A small motor in a robot's elbow drives a toothed belt, and this part carries the motor and sets the belt's tension. Take the motor shaft as datum, x across the robot, y up.

The motor has a 60 mm square flange, a 50 mm pilot 3 mm high, and four M4 screws on a 70 mm circle, at 45 degrees. It weighs 1.3 kg and passes through a window 64 mm square in an aluminium wall. Four tapped M4 holes lie in the wall at x ±12, y ±37. The part lies in a recess from x = -35 to 94 and y = -45 to 45, with 20 mm corner radii.

The driven pulley is at x = 58, y = -13. The motor must be able to move at least 0.8 mm either way along x. Belt pull peaks near 110 N. We need 300 a year, and a dealer must be able to change the belt with hand tools.

A flat plate behind the window can hold the motor and slide on the wall. I cut it by laser from 4 mm S235, zinc plated. Steel gives the motor's M4 screws a sound thread in that thickness, and the 3 mm pilot stays within it.

The plate is 64 by 88 mm, so it bears on the wall above and below the window and leaves 1 mm to the recess at top and bottom. A 50.2 mm hole centres the motor.

The four wall screws pass through slots with 3 mm of travel along x. The driven pulley lies almost in that direction, so nearly all the movement goes into belt tension. Inward the motor moves 1.5 mm, which slackens the belt for fitting. Outward, the plate's 15 mm corners touch the recess's corners after 1.0 mm; that meets the 0.8 asked for, but the last half millimetre of slot is of no use.

The model, in build123d:

```python
"""Roll motor plate."""

import math
from collections import namedtuple
from build123d import *

CLEAR = {3: 3.4, 4: 4.5, 5: 5.5, 6: 6.6, 8: 9, 10: 11, 12: 13.5, 16: 18, 25: 25.5, 32: 32.5}
Holes = namedtuple("Holes", "face points size depth")  # the face's normal points out of the metal


def ring_of(diameter, count, start=0):
    return [(diameter / 2 * math.cos(a), diameter / 2 * math.sin(a)) for a in (math.radians(start + 360 * k / count) for k in range(count))]


def corners(width, height, x=0, y=0):
    return [(x + i * width / 2, y + j * height / 2) for i, j in ((-1, -1), (1, -1), (1, 1), (-1, 1))]


Z = (0, 0, 1)
Servo = namedtuple("Servo", "frame corner flange_t pilot pilot_l circle screw body brake encoder shaft shaft_l rotor brake_d encoder_d plug plug_out plug_turn")
ROLL_SERVO = Servo(60, 80, 6, 50, 3, 70, 4, 60, 23, 22, 11, 24, 30, 50, 42, 10, 30, 25)
PLATE_T, SLOT_TRAVEL = 4, 3
ROLL_PLATE, ROLL_PLATE_R, ROLL_SLOTS = (64, 88), 15, corners(24, 74)


def outline(points):
    return Face(Wire.make_polygon([(*p, 0) for p in points]))


def rounded_box(x0, y0, x1, y1, radius):
    sketch = outline([(x0, y0), (x1, y0), (x1, y1), (x0, y1)])
    return sketch.fillet_2d(radius, sketch.vertices()) if radius else sketch


def centred(width, height, radius=0, x=0, y=0):
    return rounded_box(x - width / 2, y - height / 2, x + width / 2, y + height / 2, radius)


def disc(diameter, x=0, y=0):
    return Face(Wire.make_circle(diameter / 2, Plane((x, y, 0))))


def belt_line(r0, r1, apart):
    """The taut outline round a circle at the origin and another along x."""
    c = (r0 - r1) / apart
    s = math.sqrt(1 - c * c)
    a, b, d, e = (r0 * c, r0 * s), (r0 * c, -r0 * s), (apart + r1 * c, -r1 * s), (apart + r1 * c, r1 * s)
    return Face(Wire([Edge.make_three_point_arc(a, (-r0, 0), b), Edge.make_line(b, d), Edge.make_three_point_arc(d, (apart + r1, 0), e), Edge.make_line(e, a)]))


def pad(sketch, start, end, on=Plane.XY, mode=Mode.ADD):
    extrude(on.offset(start) * sketch, end - start, dir=on.z_dir, mode=mode)


def bore(holes, diameter, depth, above=0):
    extrude([holes.face.offset(above) * disc(diameter, *p) for p in holes.points], depth + above, dir=-holes.face.z_dir, mode=Mode.SUBTRACT)


def tap(holes):
    bore(holes, holes.size, holes.depth, above=0.5)


def plate_with(thickness, sketch, cut_outs, tapped=()):
    with BuildPart() as part:
        pad(sketch, 0, thickness)
        extrude(list(cut_outs), thickness, dir=Z, mode=Mode.SUBTRACT)
        for holes in tapped:
            tap(holes)
    return part.part


def motor_plate_cut_outs(servo, slots):
    """The motor's pilot, and the slots by which the belt is tensioned."""
    return [disc(servo.pilot + 0.2), *(belt_line(CLEAR[4] / 2, CLEAR[4] / 2, SLOT_TRAVEL).translate((x - SLOT_TRAVEL / 2, y)) for x, y in slots)]


def motor_plate_holes(servo):
    return Holes(Plane.XY.offset(PLATE_T), ring_of(servo.circle, 4, 45), servo.screw, PLATE_T + 2)


def roll_plate_blank():
    return centred(*ROLL_PLATE, ROLL_PLATE_R), motor_plate_cut_outs(ROLL_SERVO, ROLL_SLOTS)


result = plate_with(PLATE_T, *roll_plate_blank(), [motor_plate_holes(ROLL_SERVO)])
```
